A needle, 1.2 mm thick, comes straight down into a well to flush its line. Something must lead it in and hold the seal that closes round it.
- Datum: the top face of the plastic block, on the well's axis. Wells are 21 mm apart.
- The block has an M6 thread 7 mm deep, then a 5 mm pocket down to 8.5 mm, then the 2.5 mm well.
- The seal is a pre-slit silicone disc, 5 mm across and 3 thick, on the pocket's floor. It should be squeezed to 2.5.
- The needle's tip may arrive anywhere within 2.5 mm of the axis.
- A bar travels past 12 mm above the block.
- Needle drag, seal and pressure pull upward with 20 N.
- Seals are changed by hand, without tools. The liquid is dilute acid or buffer.
- 1,200 a year.

Polypropylene stands the media, and the part is round throughout, so it is turned and threaded from rod, with the funnel cut in a second chucking.

Below the block's face an M8 x 1 thread ends at -6 mm in a chamfer. A plain nose, 6.4 mm across, goes on down to -7.5 round a cup 4.9 mm wide, with its floor at -6. The pocket's floor is at -8.5, so the seal keeps 2.5 mm when the shoulder meets the block. The shoulder sets the squeeze, however hard a user turns.

Above, a 60° funnel opens to 7 mm. A tip 2.5 mm off axis lands 1 mm inside its edge and slides into the 2.5 mm bore. The collar stands 10.5 mm high, 1.5 under the passing bar. Its 10 mm body ends in a 12 mm rim that fingers can grip.

The cup is there for the change of seals. From under a flat nose on an M6 thread the collar comes off by hand, but the old seal stays behind, 5.5 mm down a 6 mm hole, where no finger reaches. The cup, 0.1 mm narrower than the seal, grips it and brings it out 1.5 mm proud, for a fingernail.

An M6 thread has no room for a wall round a 5 mm seal. So the block's designer is asked for an M8 x 1 thread, still 7 mm deep, and for a pocket of 7 mm, the size of its tapping drill, in place of 5. That leaves 2 mm of wall between the thread and the block's front. So wide a pocket no longer centres the seal, and one that lay off the axis would be pinched under the nose: a new seal is first pressed into the cup, and goes in with the collar. Silicone yields sideways but hardly shrinks: the seal's 59 mm³, and 3 of needle, fit into the 28 of the cup and the 38 left open under the nose.

A relief under the shoulder lets the thread run out. It is the weakest section, 6.5 mm outside and 2.5 inside: 20 N over 28 mm² is 0.7 MPa. Tightening loads it far more. A hard turn by hand, taken as 0.3 N m, pulls with about 160 N at a friction of 0.2. Both pulls together make 6 MPa, and 8 with the twist, where polypropylene yields at about 30: it holds more than three times over.

The model, in build123d:

```python
"""Return collar. Funnels a needle into its well, squeezes the septum that seals on it and brings it out."""

import math
from build123d import *

SEAL_H = 2.5
SEAL_DEPTH = 8.5
WELL_D = 2.5
COLLAR_RELIEF = 1.5
COLLAR_D, COLLAR_H, COLLAR_RIM_D, COLLAR_RIM_H, COLLAR_THREAD, COLLAR_NOSE_D, FUNNEL_D, FUNNEL_ANGLE = 10, 10.5, 12, 2.5, 8, 6.4, 7, 60  # the thread is M8 x 1
CUP_D, CUP_DEPTH = 4.9, 1.5  # grips the 5 mm septum, which comes out with the collar


def outline(plane, corners):
    """A closed outline through (u, v) or (u, v, radius) corners."""
    with BuildSketch() as sketch:
        with BuildLine():
            Polyline(*[c[:2] for c in corners], close=True)
        make_face()
        for u, v, radius in (c for c in corners if len(c) > 2):
            fillet(sketch.vertices().sort_by_distance((u, v, 0))[0], radius)
    return plane * sketch.sketch


def turned(profile):
    """A solid of revolution about z through (radius, z) corners."""
    with BuildPart() as part:
        revolve(outline(Plane.XZ, profile), Axis.Z)
    return part.part


r, neck, nose, cup = COLLAR_THREAD / 2, COLLAR_THREAD / 2 - 0.75, COLLAR_NOSE_D / 2, CUP_D / 2
seat = SEAL_H - SEAL_DEPTH  # the cup's floor; the thread ends at the same height
tip = seat - CUP_DEPTH
rim, funnel = COLLAR_H - COLLAR_RIM_H, (FUNNEL_D - WELL_D) / 2 / math.tan(math.radians(FUNNEL_ANGLE / 2))

result = turned([(WELL_D / 2, seat), (cup, seat), (cup, tip), (nose, tip), (nose, seat), (r, seat + r - nose), (r, -COLLAR_RELIEF), (neck, -COLLAR_RELIEF), (neck, 0),
               (COLLAR_D / 2, 0), (COLLAR_D / 2, rim), (COLLAR_RIM_D / 2, rim), (COLLAR_RIM_D / 2, COLLAR_H),
               (FUNNEL_D / 2, COLLAR_H), (WELL_D / 2, COLLAR_H - funnel)])
```
